Each of the five tip joints in a robot hand is closed by a cable and opened by this spring, so 1,000 are needed a year. It sits round a 10.4 mm sleeve on the joint's axis, between x = -3.8 and 1.9 mm along the pin, and has 7.7 mm of radius before it meets the lower segment; its ends act on 0.8 mm holes, both 4.4 mm behind the axis, one in the lower segment at x = -3.2, starting 7.7 mm below the axis, the other in the tip at x = 1.5, starting 9.6 mm above it. The tip's weight asks 3 N mm; the open joint should have 15 to 25 N mm so that the cable stays taut, rising to no more than 45 N mm at 100° of bend, over millions of strokes.

A torsion spring round the sleeve uses the room that the joint has anyway. Six turns of 0.7 mm spring wire, on a 6 mm mean radius in the open joint, give 0.177 N mm a degree. Fitted with 110° of preload, that is 19.5 N mm in the open joint and 37 N mm at full bend. The wire then sees about 1,160 MPa, half of its strength, which leaves room for fatigue.

The program draws the spring as it leaves the winder, not as fitted in the open joint. Made to the fitted shape, it would give nothing in the open joint and only 18 N mm at full bend. So its free form has 5.9 turns between the bends of its legs, where the fitted coil has 6.2, on a 6.31 mm mean radius, with the tip's leg turned back by 110° against the closing, so that the legs stand 70° apart instead of 180°.

The coil is 5.4 mm wide over the wire and fits beside the lane at the sleeve's left. It tightens as the joint closes: 100° over six turns take about 0.5 mm off the 11.3 mm inside diameter that it has in the open joint, so it stays clear of the sleeve.

Both legs are set in from the coil by a bend of 1.4 mm radius to reach the holes 4.4 mm behind the axis. On the wider free coil they lie 4.64 mm behind it, and the preload brings them in. Fitted, they reach 10 and 11.8 mm from the axis and need no other fastening.

The part in FreeCAD (millimetres):

```python
"""Straight spring. The second joints' torsion spring. Its legs sit in holes of the lower segment and the tip. It is drawn free, as it leaves the winder; fitting it in the open joint winds it by PRELOAD, and closing the joint winds it further.
At 0.177 N mm a degree it gives 19.5 N mm in the open joint, where a tip's weight asks 3, and reaches 1160 MPa at full bend, half of the wire's strength."""

import math
import FreeCAD as App
import Part
from FreeCAD import Vector

WIRE_D = 0.7
COIL_R = 6.31  # free; 6 when fitted in the open joint
COIL_TURNS = 6  # when fitted, without what the bends of the legs add
COIL_X = (-3.2, 1.5)
LEGS = (10.2, 12)  # free; 10 and 11.8 when fitted
LEG_Y = 4.64  # free; 4.4 when fitted, as the holes lie
PRELOAD = 110
KNEE_R = 1.4
X = Vector(1, 0, 0)


def polar(r, angle):
    return r * math.cos(math.radians(angle)), r * math.sin(math.radians(angle))


def sweep(path, r, frenet=False):
    start = path.Edges[0]
    t = start.FirstParameter
    profile = Part.Wire(Part.Circle(start.valueAt(t), start.tangentAt(t), r).toShape())
    return path.makePipeShell([profile], True, frenet)


KNEE = math.degrees(math.acos(1 - (COIL_R - LEG_Y) / (COIL_R + KNEE_R)))  # the bend that sets a spring's leg in from its coil
KNEE_Z = (COIL_R + KNEE_R) * math.sin(math.radians(KNEE))
bend = -PRELOAD  # the free tip's leg stands so far back from its place in the open joint

sweep_angle = 360 * COIL_TURNS + bend + 2 * KNEE
width = COIL_X[1] - COIL_X[0]
coil = Part.makeHelix(width * 360 / sweep_angle, width, COIL_R)
# the helix's axis lies along X, its start at -KNEE from Y
coil.Placement = App.Placement(Vector(COIL_X[0], 0, 0), App.Rotation(X, -KNEE) * App.Rotation(Vector(1, 1, 1), 120))
spring = sweep(Part.Wire(coil.Edges), WIRE_D / 2, True)

for x, side, angle, length in zip(COIL_X, (-1, 1), (0, bend), LEGS):
    knee = [Vector(x, LEG_Y + KNEE_R - u, side * (KNEE_Z - v)) for u, v in (polar(KNEE_R, a) for a in (KNEE + 4, KNEE / 2, 0))]
    leg = Part.Wire([Part.Arc(*knee).toShape(), Part.makeLine(knee[-1], Vector(x, LEG_Y, side * length))])
    leg = sweep(leg, WIRE_D / 2 - 0.015)
    leg.rotate(Vector(0, 0, 0), X, angle)
    spring = spring.fuse(leg)

result = spring.removeSplitter()
Part.show(result)
```
